- Draws a burette's side arm against the outlet fitting, tightened by hand.
- Millimetres from the back of the fitting's collar, positive toward the arm.
- Fitting: shank 10.6 across behind the collar; collar 12.7 across, from 0 to 3.2. The nut is slipped over the shank before the fitting is mounted.
- Housing behind: surface at −2.3.
- Arm: root threaded M14 × 1 from 3.2 to 10, then a shoulder 17 across.
- Worst load: 10 N down on the arm's tip, 133 from the datum.
- Wet fingers; drips of acid and alkali up to 1 mol/L, and ethanol; 10 to 30 °C.
- Make 2,000 a year.

Space behind the collar is only 2.3 mm, so the nut's lip is 2 mm thick and turns 0.3 mm clear of the housing. Its 10.8 mm hole passes the shank and leaves almost 1 mm of lip to pull on the collar.

- **Length.** The mouth ends at 9.7 mm, 0.3 mm short of the arm's shoulder. Tightening therefore presses the arm on the fitting and not on the nut.
- **Strength.** The tip's load bends the joint with 10 N × 130 mm = 1.3 N m. If the nut alone took it, the ring between the 14 mm thread and the 16.2 mm floor of the flutes would see about 7 MPa, which PP carries.
- **Grip.** Twelve flutes are only 0.4 mm deep, so 1.1 mm of wall remains over the thread. At about 17 mm the nut runs flush into the arm.
- **Making.** PP bears the drips. It is injection-moulded on a core that unscrews, with 0.6° of draft outside.

The part in CadQuery (millimetres):

```python
"""Union nut."""

from math import radians, tan
import cadquery as cq

WALL = 2
SHANK_D = 10.5
UNION_D, UNION_L, UNION_THREAD, UNION_FLUTES = 17, 11.7, 14, 12


def post(d, start, end, draft):
    """A round boss or cored hole along z that narrows from start to end."""
    end_r = d / 2 - abs(end - start) * tan(radians(draft))
    return (
        cq.Workplane("XZ")
        .polyline([(0, start), (d / 2, start), (end_r, end), (0, end)])
        .close()
        .revolve(360, (0, 0, 0), (0, 1, 0))
    )


flute = post(3, -WALL, UNION_L, 0.6).val()
flutes = (
    cq.Workplane("XY")
    .polarArray(UNION_D / 2 + 1.1, 180 / UNION_FLUTES, 360, UNION_FLUTES)
    .eachpoint(lambda loc: flute.moved(loc))
)

# z from the inside of its lip
nut = (
    post(UNION_D + 0.2, UNION_L - WALL, -WALL, 0.6)
    .edges("<Z")
    .fillet(0.6)
    .cut(flutes)
    .faces(">Z")
    .workplane(origin=(0, 0, 0))
    .cboreHole(SHANK_D + 0.3, UNION_THREAD, UNION_L - WALL)
)

result = nut
```
